The bell is the top of a motor's turning shell. It joins the magnet ring, shaft and propeller of a racing quadcopter at up to 24,000 rpm.

Heights are on the motor axis, from the motor's foot:
- shaft: 3 mm h6, its last 1 mm tapering to 2.4 mm, entering from below and ending at 15.8;
- a shim on the upper bearing, top at 10.8, which the bell's hub rests on;
- steel ring: 27.9 mm outside, 25.4 mm bore, from 3.6 to 11.2;
- 14 magnets inside the ring, 4.3 mm wide, from 4 to 10, to be evenly spaced;
- coils reaching radius 10.2 and height 11.4, which need a flow of air;
- propeller: hub 7 mm high, bore 5.1 mm, held by an M5 lock nut 6 mm high.

The propeller pulls upward with 9 N and takes 0.1 N m. Yearly need: 4,000.

High speed and a slender stud call for a strong light alloy: 7075-T6, turned, milled and anodised. The M5 stud is one piece with the bell, so no joint can loosen there. It stands 15 mm above the propeller's seat, enough for hub and nut with 2 mm showing.

The shaft presses into a 2.98 mm H6 bore, 0.008 to 0.020 mm tight, in an 8 mm hub. The bore's flat floor sets its depth.

A spigot fits the steel ring 0.04 mm tight. Its lowest 2 mm is cut into a comb with 14 gaps of 4.35 mm, which space the magnets and keep them from creeping round.

Ten pockets milled from below meet ten notches from above. They open windows between ten fins, which pump air over the coils. The rim below the windows stays whole, so the ring is held all round.

The part in CadQuery (millimetres):

```python
"""Bell."""

import cadquery as cq

MOTOR_D, MOTOR_H, SEAT_Z = 27.9, 31.7, 16.7
TUBE_TOP = 10.5
LEAD_IN = 0.3
BOND = 0.05
RING_Z = 3.6
RING_H = 7.6
RING_BORE = 25.4  # a wall of 1.25 carries the magnets' flux below the steel's knee
RING_TOP = RING_Z + RING_H
POLES = 14
MAGNET_W = 4.3
MAGNET_TOP = 10
RING_PRESS, COMB_H, RECESS_R = 0.04, 2, 11.9  # the bell's spigot: an unbroken band, and under it a comb that spaces the magnets
SPIGOT_Z = MAGNET_TOP - COMB_H
FINS, FIN_GAP, FIN_R, FIN_ROOT_R, RIM_TOP = 10, 5.6, 10.5, 1.3, 11.8
POCKET_OUT_R, WINDOW_IN_R = 11.8, 11.2
BELL_UNDER, BELL_TOP, BELL_TOP_R, BELL_HUB_D, SEAT_D = 14.8, 15.8, 11.7, 8, 11
STUD_D = 5
STUD_TIP = 1.8
STUD_TIP_D = 1.8
SHIM_T = 0.3
BELL_HUB_Z = TUBE_TOP + SHIM_T
SHAFT_BORE = 2.98
SHAFT_TOP = 15.8
PILOT_D = 2.8
PILOT_L = 0.5


def profile(*points):
    """A half section (radius, z) to revolve."""
    return cq.Workplane("XZ").polyline(points).close()


def fin_gaps(inner, outer, bottom, top):
    """The ten gaps between the bell's fins, from one radius to another."""
    gap = (
        cq.Workplane("XY")
        .box(outer - inner, FIN_GAP, top - bottom, centered=(True, True, False))
        .edges("|Z")
        .fillet(FIN_ROOT_R)
        .val()
    )
    return (
        cq.Workplane("XY", origin=(0, 0, bottom))
        .polarArray((inner + outer) / 2, 0, 360, FINS)
        .eachpoint(lambda loc: gap.moved(loc), useLocalCoordinates=True)
    )


r, spigot, stud, bore, pilot = MOTOR_D / 2, (RING_BORE + RING_PRESS) / 2, STUD_D / 2, SHAFT_BORE / 2, PILOT_D / 2
bell = profile(
    (0, SHAFT_TOP), (pilot, SHAFT_TOP), (pilot, SHAFT_TOP - PILOT_L), (bore, SHAFT_TOP - PILOT_L), (bore, BELL_HUB_Z + 0.2), (bore + 0.2, BELL_HUB_Z),
    (BELL_HUB_D / 2, BELL_HUB_Z), (BELL_HUB_D / 2, BELL_UNDER), (FIN_R, BELL_UNDER), (FIN_R, BELL_HUB_Z),
    (RECESS_R, BELL_HUB_Z), (RECESS_R, SPIGOT_Z), (spigot - LEAD_IN, SPIGOT_Z), (spigot, SPIGOT_Z + LEAD_IN), (spigot, RING_TOP),
    (r, RING_TOP), (r, RIM_TOP), (BELL_TOP_R, BELL_TOP), (SEAT_D / 2, BELL_TOP), (SEAT_D / 2, SEAT_Z), (stud, SEAT_Z),
    (stud, MOTOR_H - STUD_TIP), (STUD_TIP_D / 2, MOTOR_H), (0, MOTOR_H),
).revolve(360, (0, 0, 0), (0, 1, 0))

# Pockets from below and notches from above meet in windows, whose fins pump air through the coils; the rim under them stays whole.
bell = bell.cut(fin_gaps(FIN_R - 2 * FIN_ROOT_R, POCKET_OUT_R, BELL_HUB_Z, BELL_UNDER))
bell = bell.cut(fin_gaps(WINDOW_IN_R, r + 2 * FIN_ROOT_R, RIM_TOP, BELL_TOP))

comb = (  # the comb
    cq.Workplane("XY", origin=(0, 0, SPIGOT_Z))
    .polarArray(RECESS_R, 0, 360, POLES)
    .rect(MAGNET_W, MAGNET_W + BOND)
    .extrude(COMB_H)
)

result = bell.cut(comb)
```
